A robot joint's plastic cap must seal against its cast housing to IP54, and it is taken off now and then for service. The housing is a tube 150 mm outside and 142 mm inside, whose end is cut at 18° to square. The cap's edge runs parallel to that cut and stops 1.9 mm from it, measured square to the face. A lip on the cap, 141.4 mm across seen along the tube, passes inside the seal. The cap is held by only three M3 screws. We need two seals a year.

The slanted cut turns a round rim into an ellipse, so a round ring would not cover it. The seal is cut flat, 158.3 x 150.6 mm outside and 149.7 x 142.4 inside: the rim's width in both directions, with 0.3 mm of overhang outside and 0.5 mm of room round the lip.

I choose soft foam because three small screws and a plastic cap can't press a solid rubber ring evenly. It must be closed-cell EPDM: open cells squeezed so little let water through, which would miss IP54, and PVC or neoprene foam gives off hydrogen chloride under the laser. It is 3 mm thick when free and squeezed to 1.9 mm, a little over a third, which takes up unevenness in a painted casting. The laser cuts it straight from sheet, so two pieces need no die.

The model, in CadQuery:

```python
"""Shoulder cap gasket. Flat and unsqueezed; it lies on the slanted rim."""

import math
import cadquery as cq

SHELL_WALL = 4
RIM_SLOPE = 18
GASKET_FREE = 3

r = 75

stretch = 1 / math.cos(math.radians(RIM_SLOPE))
gasket = (
    cq.Workplane("XY")
    .ellipse((r + 0.3) * stretch, r + 0.3)
    .ellipse((r - SHELL_WALL + 0.2) * stretch, r - SHELL_WALL + 0.2)
    .extrude(GASKET_FREE)
)

result = gasket
```
